A robot's camera stands on four legs on the lid of an equipment box. The lid is 1.2 mm steel, too thin to take the legs' forces alone. Design a piece to stiffen it from inside.

- Legs: 84 mm apart lengthwise and 130 mm across, each held by an M4 screw that comes up from inside the box, through this piece and the lid.
- Lid: flat inside; its side flanges stand 253 mm apart, centred on the legs.
- Load: a sideways shove of 80 N, 217 mm above the lid.
- Headroom below the lid isn't tight.
- Dry, inside a closed box. 100 a year.

The shove makes 80 x 217 = 17,400 N mm at the lid. Across legs 130 mm apart, that is 67 N up or down at each leg. The thin lid would dish at those four points, so the forces must reach its side flanges.

A flat plate does this if it is long enough. I make it 236 mm across, which ends about 9 mm from each flange, and 110 mm lengthwise, 13 mm beyond the screws. It is 3.04 mm aluminium. In bending it is (3.04/1.21)^3 x 70/205 = 5.4 times as stiff as the lid's own sheet, at a third of steel's density.

Four 4.5 mm holes pass the leg screws, which clamp plate and lid together, so it needs no fixing of its own. The corners are rounded by 6 mm. It is cut by laser and needs no bend.

CAD program (build123d, mm):

```python
"""Lid doubler. Stiffens the lid under the camera's legs"""

from build123d import *

LEFT, RIGHT = SIDES = (-1, 1)
CUT = Mode.SUBTRACT
DECK_T = 3.04
CLEAR = {3: 3.4, 3.5: 4, 4: 4.5, 5: 5.5, 6: 6.6, 10: 10.5}
LEG_HOLES = (84, 130)
DOUBLER = (110, 236)


class Block(BasePartObject):
    """A box between two limits on each axis, its upright edges rounded by r."""

    def __init__(self, xs, ys, zs, r=0, mode=Mode.ADD):
        (x0, x1), (y0, y1), (z0, z1) = map(sorted, (xs, ys, zs))
        box = Solid.make_box(x1 - x0, y1 - y0, z1 - z0, Plane((x0, y0, z0)))
        super().__init__(box.fillet(r, box.edges().filter_by(Axis.Z)) if r else box, mode=mode)


class Round(BasePartObject):
    """A cylinder, or a cone that ends at end_d, between two heights."""

    def __init__(self, d, z0, z1, end_d=None, mode=Mode.ADD):
        base = Plane((0, 0, z0))
        super().__init__(Solid.make_cone(d / 2, end_d / 2, z1 - z0, base) if end_d else Solid.make_cylinder(d / 2, z1 - z0, base), mode=mode)


def about(middle, size):
    return (middle - size / 2, middle + size / 2)


def grid(x, y, dx, dy):
    return [(x + i * dx / 2, y + j * dy / 2) for i in SIDES for j in SIDES]


def bore(places, d, depth=12, start=0):
    """Holes that run down from each place."""
    with Locations(*places):
        Round(d, -depth, -start + 0.5 * (start == 0), mode=CUT)


with BuildPart() as plate:
    Block(about(0, DOUBLER[0]), about(0, DOUBLER[1]), (0, DECK_T), r=6)
    bore([Pos(x, y, DECK_T) for x, y in grid(0, 0, *LEG_HOLES)], CLEAR[4])

result = plate.part
```
